- Hides and shields the screws beside a robot's turning joints.
- It lies on a cast barrel of 90 mm diameter, in a step 88 mm across and 12 mm wide. One side of the step is a shoulder; the other is open toward the joint's gap.
- Under it: eight countersunk M4 heads, 0.3 mm below the surface.
- Across the gap, 0.8 mm away, a second band turns past it.
- It may stand up to 1 mm proud of the barrel.
- Taken off and put back by hand at each repair, without tools or glue.
- Touched by people; wiped with cleaners.
- Six per robot: 6,000 a year.

With no glue and one open side, the band must hold by its own grip. So it is an elastic ring, moulded smaller than its seat: 86.8 mm inside for a seat of 88 mm. That is a stretch of 1.4%, easy to roll on by hand.

Silicone keeps its stretch for years and stands cleaners, so I press it from a charge in a simple two-part mould. The plain rectangular section has no undercut and no wrong way round.

The band is 12 mm wide and fills the step up to the edge of the shell, so it stays out of the gap. It is 1.6 mm thick as moulded. On its seat it stands about 0.6 mm proud of the barrel, which gives fingers an edge to lift it by and a soft rim beside the moving joint.

The part in CadQuery (millimetres):

```python
"""Joint band."""

import cadquery as cq

BARREL_R = 45
BAND_W = 12
BAND_T = 1
BAND_STRETCH = 0.6

shell_r = BARREL_R - BAND_T

band = (
    cq.Workplane("XY")
    .circle(BARREL_R)
    .circle(shell_r - BAND_STRETCH)
    .extrude(BAND_W)
)

result = band
```
